Please design the motor pinion of a robot's forearm roll drive.

Its motor has a 14 mm shaft, 30 mm long, with a 5 mm parallel key, and runs at up to 5,000 rpm. Measure from the motor's flange face. The mating wheel has 68 teeth of normal module 1, a left-hand helix of 16.7° and a 10 mm face that starts at 14 mm; centre distance is 59 mm. The grease chamber ends at 32 mm.

For service the motor is drawn out backward with the pinion still on it, through its own 50 mm centring bore. Peak motor torque is 2.4 N m. The pinion must not creep along the shaft. We make 400 arms a year.

The service rule limits the size: whatever sits on the shaft must pass a 50 mm bore. At 59 mm centres, 45 teeth against the wheel's 68 give 49 mm over the tips, which leaves 0.5 mm all round. The helix is right-handed.

At 5,000 rpm the teeth run at π × 0.047 × 5,000 / 60 = 12 m/s under about 100 N. Accuracy counts more than hardness here, so the pinion is turned from tempered 42CrMo4 and finish-hobbed on its bore, with no quench to warp it.

The toothed part is 10 mm wide, like the wheel. A 30 mm hub carries on for another 7 mm and ends 1 mm short of the chamber's floor. The keyway runs through the full length and takes the torque. An M4 set screw in the hub, opposite the key, stops the pinion creeping.

The model, in build123d:

```python
"""J4 pinion. z = 0 is its toothed end, 14 mm in front of the motor's flange face, and z points away from the motor."""

import math
from typing import NamedTuple
from build123d import *

class Holes(NamedTuple):
    way: str
    mouth: float
    points: list
    d: float
    depth: float
    kind: str = "clear"  # clear, tapped (through), blind (tapped), reamed (through) or dowel (reamed, blind)
    sink: tuple = ()  # counterbore or spot face: diameter, and height above the mouth
    cone: float = 0  # diameter of a countersink
    duct: float = 0  # how deep the drill goes, where it makes a duct


class Servo(NamedTuple):
    side: float
    diagonal: float
    flange: float
    spigot: float
    spigot_h: float
    circle: float
    screw: int
    shaft: float
    shaft_l: float
    key: float
    ends: tuple  # of stator, brake and encoder, behind the flange face
    sockets: tuple  # power and encoder: way, mouth, point


def polar(r, angle, u=0, v=0):
    return (u + r * math.cos(math.radians(angle)), v + r * math.sin(math.radians(angle)))


PITCH = {3: 0.5, 4: 0.7, 5: 0.8, 6: 1, 8: 1.25, 10: 1.5, 12: 1.75}
DRILL_POINT = 140
BACKLASH = 0.06
SERVO_60L = Servo(60, 79, 7, 50, 4, 70, 5, 14, 30, 5, (68, 98, 118), (("-Z", -118, (0, 9)), ("-Z", -118, (0, -9))))
J4_MODULE, J4_PINION_TEETH, J4_WHEEL_TEETH, J4_FACE = 1, 45, 68, 10  # the pinion passes the motor's seat, so the motor comes out at the rear
J4_MOTOR_AT = (0, 59)
J4_HELIX = math.degrees(math.acos(J4_MODULE * (J4_PINION_TEETH + J4_WHEEL_TEETH) / 2 / J4_MOTOR_AT[1]))
J4_PINION_HUB = (30, 17)
J4_SET_HOLE = Holes("-X", -J4_PINION_HUB[0] / 2, [(0, 13.5)], 4, 9, "tapped")
CUT = Mode.SUBTRACT


def sign(way):
    return -1 if way[0] == "-" else 1


def spot(way, h, u=0, v=0):
    point = [u, v]
    point.insert("XYZ".index(way[-1]), h)
    return Vector(point)


def facing(way, h, u=0, v=0, turn=0):
    """A place whose z looks that way, and whose x is turned from u toward v."""
    return Plane(spot(way, h, u, v), x_dir=spot(way, 0, *polar(1, turn)), z_dir=spot(way, sign(way))).location


def corners(points):
    """A closed path through corners. Each step of a path is (end, a point half way along its arc, or None for a line)."""
    path = []
    for k, corner in enumerate(points):
        here, size = Vector(corner[:2]), corner[2] if len(corner) > 2 else 0
        if not size:
            path.append((here, None))
            continue
        back, ahead = ((Vector(points[i % len(points)][:2]) - here).normalized() for i in (k - 1, k + 1))
        half = math.radians(back.get_angle(ahead)) / 2
        leg = size / math.tan(half) if size > 0 else -size
        middle = here + (back + ahead).normalized() * size * (1 / math.sin(half) - 1) if size > 0 else None
        path += [(here + back * leg, None), (here + ahead * leg, middle)]
    return path


def around(circles, grow=0):
    """A closed path drawn tight round circles (u, v, r), anticlockwise; a negative r is a hollow."""
    circles = [(u, v, r + grow) for u, v, r in circles]
    if len(circles) == 1:
        u, v, r = circles[0]
        return [(Vector(u - r, v), Vector(u, v + r)), (Vector(u + r, v), Vector(u, v - r))]
    normals = [math.degrees(math.atan2(b[1] - a[1], b[0] - a[0]) - math.acos((a[2] - b[2]) / math.dist(a[:2], b[:2]))) for a, b in zip(circles, circles[1:] + circles[:1])]
    path = []
    for k, (u, v, r) in enumerate(circles):
        first, sweep = normals[k - 1], (normals[k] - normals[k - 1]) % 360 - 360 * (r < 0)
        path += [(Vector(polar(r, first, u, v)), None), (Vector(polar(r, first + sweep, u, v)), Vector(polar(r, first + sweep / 2, u, v)))]
    return path


def disc(d, at=(0, 0)):
    return around([(*at, d / 2)])


def oblong(u0, u1, v0, v1, r=0, grow=0):
    r = r and max(r + grow, 0.5)
    return corners([(u0 - grow, v0 - grow, r), (u1 + grow, v0 - grow, r), (u1 + grow, v1 + grow, r), (u0 - grow, v1 + grow, r)])


def sketch(path, axis="Z", h=0):
    edges = []
    for (start, _), (end, middle) in zip(path[-1:] + path, path):
        a, b = spot(axis, h, start.X, start.Y), spot(axis, h, end.X, end.Y)
        if (b - a).length > 1e-6:
            edges.append(Edge.make_line(a, b) if middle is None else Edge.make_three_point_arc(a, spot(axis, h, middle.X, middle.Y), b))
    return Face(Wire(edges))


def prism(axis, path, h0, h1, mode=Mode.ADD):
    extrude(sketch(path, axis, h0), abs(h1 - h0), dir=spot(axis, math.copysign(1, h1 - h0)), mode=mode)


def turned(profile, axis="Z", at=(0, 0), mode=Mode.ADD, arc=360, turn=0):
    place = facing("+" + axis, 0, *at, turn=turn)
    revolve(place * sketch(corners(profile), "Y"), place.z_axis, arc, mode=mode)


def drill_size(h):
    return {"tapped": round(h.d - PITCH.get(h.d, 0) + 0.01, 1), "blind": round(h.d - PITCH.get(h.d, 0) + 0.01, 1), "reamed": h.d - 0.2, "dowel": h.d - 0.2}.get(h.kind, h.d)


def drill_depth(h):
    """To the end of the drill's full diameter."""
    return h.duct or h.depth + {"blind": 2.5 * PITCH.get(h.d, 0), "dowel": 1}.get(h.kind, 0)


def drilled(*sets):
    tools = []
    for h in sets:
        r, core, end = h.d / 2, drill_size(h) / 2, drill_depth(h)
        top = [(0, h.sink[1]), (h.sink[0] / 2, h.sink[1]), (h.sink[0] / 2, 0), (r, 0)] if h.sink else [(0, 0), (h.cone / 2, 0), (r, r - h.cone / 2)] if h.cone else [(0, 0), (r, 0)]
        point = [(core, -h.depth), (core, -end), (0, -end - core / math.tan(math.radians(DRILL_POINT / 2)))] if end > h.depth else [(0, -end)]
        tool = Solid.revolve(sketch(corners([*top, (r, -h.depth), *point]), "Y"), 360, Axis.Z)
        tools += [place * tool for place in mouths(h)]
    add(tools, mode=CUT)


def mouths(h, lift=0):
    return [facing(h.way, h.mouth + sign(h.way) * lift, *p) for p in h.points]


def pitch_radius(module, teeth, helix=0):
    return module * teeth / 2 / math.cos(math.radians(helix))


def gear(module, teeth, shift, z, turn=0, helix=0, addendum=1):
    """Involute teeth of 20 degrees, the first on +x."""
    lean, slope, pitch_r = math.cos(math.radians(helix)), math.tan(math.radians(20)), pitch_radius(module, teeth, helix)
    angle = math.atan(slope / lean)
    base, root, tip = pitch_r * math.cos(angle), pitch_r + module * (shift - 1.25), pitch_r + module * (shift + addendum)
    at_base = (module * (math.pi / 2 + 2 * shift * slope) - BACKLASH) / (2 * pitch_r * lean) + math.tan(angle) - angle

    def flank(r, middle, side):
        roll = math.acos(min(base / r, 1))
        return Vector(polar(r, middle + side * math.degrees(at_base - math.tan(roll) + roll)))

    low, path = max(base, root), []
    for k in range(teeth):
        a = turn + 360 * k / teeth
        path += [(flank(root, a, -1), None), (flank(low, a, -1), None), (flank(tip, a, -1), flank((low + tip) / 2, a, -1)),
                 (flank(tip, a, 1), None), (flank(low, a, 1), flank((low + tip) / 2, a, 1)), (flank(root, a, 1), None)]
    return sketch(path, "Z", z)


def key_top(m):
    return m.shaft / 2 + 0.4 * m.key


def keyway(m, z0, z1, play=0):
    """For a DIN 6885 key."""
    prism("Z", oblong(0, key_top(m) + 0.3, -(m.key + play) / 2, (m.key + play) / 2), z0, z1, CUT)


def tip_r(module, teeth, shift=0, helix=0):
    return pitch_radius(module, teeth, helix) + module * (1 + shift)


def helical(module, teeth, helix, face):
    """Cuts the gaps between helical teeth out of a turned blank, from z = 0; a positive helix is right-handed."""
    gaps = sketch(disc(2 * tip_r(module, teeth, 1, helix))) - gear(module, teeth, 0, 0, helix=helix, addendum=1.3)
    twist = math.degrees(face * math.tan(math.radians(helix)) / pitch_radius(module, teeth, helix))
    add(Solid.extrude_linear_with_rotation(gaps.face(), (0, 0, 0), (0, 0, face), twist), mode=CUT)


J4_PINION_R, J4_WHEEL_R = (round(tip_r(J4_MODULE, teeth, 0, J4_HELIX), 1) for teeth in (J4_PINION_TEETH, J4_WHEEL_TEETH))
J4_PINION_PROFILE = [(SERVO_60L.shaft / 2, 0, -0.3), (J4_PINION_R, 0), (J4_PINION_R, J4_FACE),
                     (J4_PINION_HUB[0] / 2, J4_FACE, 0.5), (J4_PINION_HUB[0] / 2, J4_PINION_HUB[1], -0.3), (SERVO_60L.shaft / 2, J4_PINION_HUB[1], -0.3)]

with BuildPart() as pinion:
    turned(J4_PINION_PROFILE)
    helical(J4_MODULE, J4_PINION_TEETH, J4_HELIX, J4_FACE)
    keyway(SERVO_60L, 0, J4_PINION_HUB[1])
    drilled(J4_SET_HOLE)

result = pinion.part
```
